A 1.5 mm steel sheet, 1,107.5 mm high, closes the back of a lift's well. It has two upright slots 28 mm wide, in which 20 mm thick arms travel up and down. The sheet beside a slot is as narrow as 42 mm and flaps. Design the stiffener for a slot's edge, one on each side, 600 a year. It also carries one edge of a slit rubber strip, 60 mm wide and 1.5 mm thick, which is centred on the slot and glued on to keep dust out. The moving bracket passes 18.5 mm in front of the sheet, and strip and stiffener must both fit in that space.

What this asks for is depth in front of the sheet and a flat face for glue. Square tube of 12 × 12 × 1.5 mm gives both, and only has to be sawn to the sheet's full 1,107.5 mm. It is S235, so it can be welded to the sheet and coated with it.

Its second moment of area is at most (12⁴ - 9⁴) / 12 = 1,180 mm⁴. The 42 mm strip of sheet has 12 mm⁴, so the rib makes the edge about a hundred times stiffer.

With the 1.5 mm rubber on top, the stack is 13.5 mm deep and the bracket passes 5 mm clear. Placed under the outer 12 mm of the rubber strip, the rib stands 18 mm from the slot's middle. That leaves 8 mm beside the moving arm for the lip to fold into.

The two ribs hold the strip 12 mm off the sheet. By themselves they would leave the channel behind it open to dust at the top and bottom of each slot, 36 × 12 mm. So a plug of closed-cell foam, 36 mm wide, 12 mm deep and 5 mm high, closes each end, between the ribs where the strip reaches 5 mm past the slot. It goes in after the coating, and is glued to the sheet, to both ribs and to the strip. A slot takes two plugs, as it takes two ribs, so they too are 600 a year.

The model, in FreeCAD:

```python
"""Cover rib. It stiffens the edge of a slot, and carries a lip."""

import FreeCAD as App
import Part
from FreeCAD import Vector

SKIN = 1.5
SEAM = 1
ROOF = 1700
WELL_Z = 590
RIB_W = 12


def box(w, h, r, span):
    length = span[1] - span[0]
    solid = Part.makeBox(w, h, length, Vector(-w / 2, -h / 2, span[0]))
    upright = [e for e in solid.Edges if e.BoundBox.ZLength > length / 2]
    return solid.makeFillet(r, upright)


def tube(w, h, wall, span):
    outer = box(w, h, 2 * wall, span)
    inner = box(w - 2 * wall, h - 2 * wall, wall, span)
    return outer.cut(inner)


ROOF_EDGE = ROOF - SKIN

rib = tube(RIB_W, RIB_W, SKIN, (WELL_Z, ROOF_EDGE - SEAM))  # foam plugs shut the channel between two ribs at the strip's ends

result = rib
Part.show(result)
```
